Two-bladed propeller for a toy quadcopter; it turns anticlockwise seen from above and pushes air down.

- Motor above, shaft down: 1 mm across, 5 mm long below the motor's face (the datum). A bush stands 0.5 mm out of that face.
- At the front it runs at the lower edge of a 58.5 mm duct, which ends 5 mm below the datum. The struts above come down to 2.6 mm below the datum at a radius of 27 mm.
- A cap round the shaft ends 3.1 mm below the datum, with a 4.4 mm bore.
- A nose cone is pressed on from below: bore 2.31 mm, 2.5 mm deep, with a shallow groove 1.4 mm from its mouth.
- Duty: 25 g of thrust at 27,000 rpm for 1.3 mN m; about 29,000 rpm at most, on a fresh cell.
- It will hit walls, furniture and fingers.
- Assemblers must tell it at a glance from the clockwise propeller.
- 200,000 a year.

At 29,000 rpm the blades' own pull counts for more than their lift. A blade of about 0.1 g centred 14.5 mm out pulls with some 13 N. All sections lie on one radial line, so this pull doesn't bend the root; over about 2 mm² it makes 7 MPa on average, which PP can hold. PP also bends when it hits something.

The propeller is 55 mm across, which leaves 1.8 mm to the duct. The chord is about 7 mm at mid-span, and the pitch falls from about 22 degrees inboard to 10.5 at the tip. Sections are 0.6 mm thick at the edges and 0.9 in the middle.

The hub's 0.96 mm bore grips the shaft over 3.7 mm. It bottoms on the shaft's tip, which keeps the hub 0.5 mm off the bush. Below, a 2.4 mm spigot with a 0.05 mm ring holds the nose cone.

It is injection moulded and gated on its axis, so that both blades fill alike. A pip under each blade marks the hand.

The model, in FreeCAD:

```python
"""Propeller B, the anticlockwise one. z points up along its axis; the motor's face, the brief's datum, lies at MOTOR_Z and not at 0."""

import math
import FreeCAD as App
import Part
from FreeCAD import Vector

PROP_D, PROP_Z = 55, 9.5  # diameter, height of the blades
MOTOR_Z = 15
SHAFT_D, SHAFT_OUT = 1, 5
MARK_D = 1.2
BLADE_ROWS = [(0.8, 2.6, 14), (4, 3.4, 24), (9, 6.5, 22), (15, 7.4, 16), (21, 6.9, 13), (26, 5.4, 11), (PROP_D / 2 - 0.1, 2.4, 10.5)]
BLADE_EDGE, BLADE_T, CAMBER = 0.6, 0.9, 0.03
HUB_D, HUB_TOP, HUB_FOOT, HUB_BORE = 3.2, 14, 8.6, SHAFT_D - 0.04  # the usual push fit on a 1 mm motor shaft: the PP relaxes, and still grips several times the motor's torque
SPINNER_Z = 5
SPIGOT_D = 2.4
SPIGOT_L = 2.2
RING_H, RING_AT = 0.05, 1.4  # the ring on the spigot: how far it stands out, and how far below the hub's foot it lies
BLADE_MARK = (5, 8.7)  # radius and tip of the pip


def slope(degrees):
    return math.tan(math.radians(degrees))


def post(at, d, z0, z1, draft=1):
    """A round post or pin, d across at z0, that narrows toward z1 by the draft."""
    way = math.copysign(1, z1 - z0)
    return Part.makeCone(d / 2, d / 2 - abs(z1 - z0) * slope(draft), abs(z1 - z0), Vector(*at, z0), Vector(0, 0, way))


def turned(profile):
    """A profile of (r, z) revolved about z."""
    points = [Vector(r, 0, z) for r, z in profile]
    face = Part.Face(Part.makePolygon(points + points[:1]))
    return face.revolve(Vector(0, 0, 0), Vector(0, 0, 1), 360).rotated(Vector(0, 0, 0), Vector(0, 0, 1), 33)


def blend(points, t):
    """The point at t on the cubic B-spline that is drawn toward these points."""
    last = len(points) - 3
    k = min(int(t), last - 1)
    knot = lambda i: min(max(k + i, 0), last)
    p = list(points[k:k + 4])
    for r in (1, 2, 3):
        for j in range(3, r - 1, -1):
            share = (t - knot(j - 3)) / (knot(j + 1 - r) - knot(j - 3))
            p[j] = tuple(u + share * (v - u) for u, v in zip(p[j - 1], p[j]))
    return p[3]


def blade(hand, under):
    """One blade along x, as the solid beneath its upper face, or beneath its lower one. hand 1 turns anticlockwise from above."""
    sections, last = [], len(BLADE_ROWS) - 3
    for k in range(17):
        r, chord, pitch = blend(BLADE_ROWS, last * k / 16)
        half = chord * math.cos(math.radians(pitch)) / 2
        reach, (edge, thick) = (half + 0.6, (0, 0)) if under else (half, (BLADE_EDGE, BLADE_T))
        r += (k / 16 - 0.25) * 0.8 * under
        height = lambda y: PROP_Z + y * slope(pitch) + edge + (CAMBER * chord + thick - edge) * (1 - (y / half) ** 2) - BLADE_T / 2
        arc = [Vector(r, hand * y, height(y)) for y in (-reach, 0, reach)]
        foot = SPINNER_Z - under
        feet = [Vector(r, hand * way * (reach + 0.25), foot) for way in (1, -1)]
        sections.append(Part.Wire([Part.Arc(*arc).toShape(), *Part.makePolygon([arc[2], *feet, arc[0]]).Edges]))
    return Part.makeLoft(sections, True, False, False, 8)


def hub():
    ring = [(SPIGOT_D / 2 + out, HUB_FOOT - RING_AT + dz) for out, dz in ((0, -0.35), (RING_H, 0), (0, 0.15))]
    return turned([(0, HUB_FOOT - SPIGOT_L), (SPIGOT_D / 2 - 0.2, HUB_FOOT - SPIGOT_L), (SPIGOT_D / 2, HUB_FOOT - SPIGOT_L + 0.3), *ring, (SPIGOT_D / 2, HUB_FOOT), (HUB_D / 2, HUB_FOOT),
                   (HUB_D / 2, HUB_FOOT + 2.6), (HUB_D / 2 - 0.15, HUB_TOP), (0, HUB_TOP)])


# the pip stays on the blade's lower face
pip = post((BLADE_MARK[0], 0), MARK_D, BLADE_MARK[1], HUB_TOP, -3)
room = blade(1, 1).cut(pip)
vane = blade(1, 0).cut(room)
vanes = [vane, vane.rotated(Vector(0, 0, 0), Vector(0, 0, 1), 180)]

floor = MOTOR_Z - SHAFT_OUT  # it seats on the shaft's tip, which keeps the hub off the motor's bush
bore = turned([(0, floor), (HUB_BORE / 2, floor), (HUB_BORE / 2, HUB_TOP - 0.3), (HUB_BORE / 2 + 0.4, HUB_TOP + 0.2), (0, HUB_TOP + 0.2)])

result = hub().multiFuse(vanes).cut(bore).removeSplitter()
Part.show(result)
```
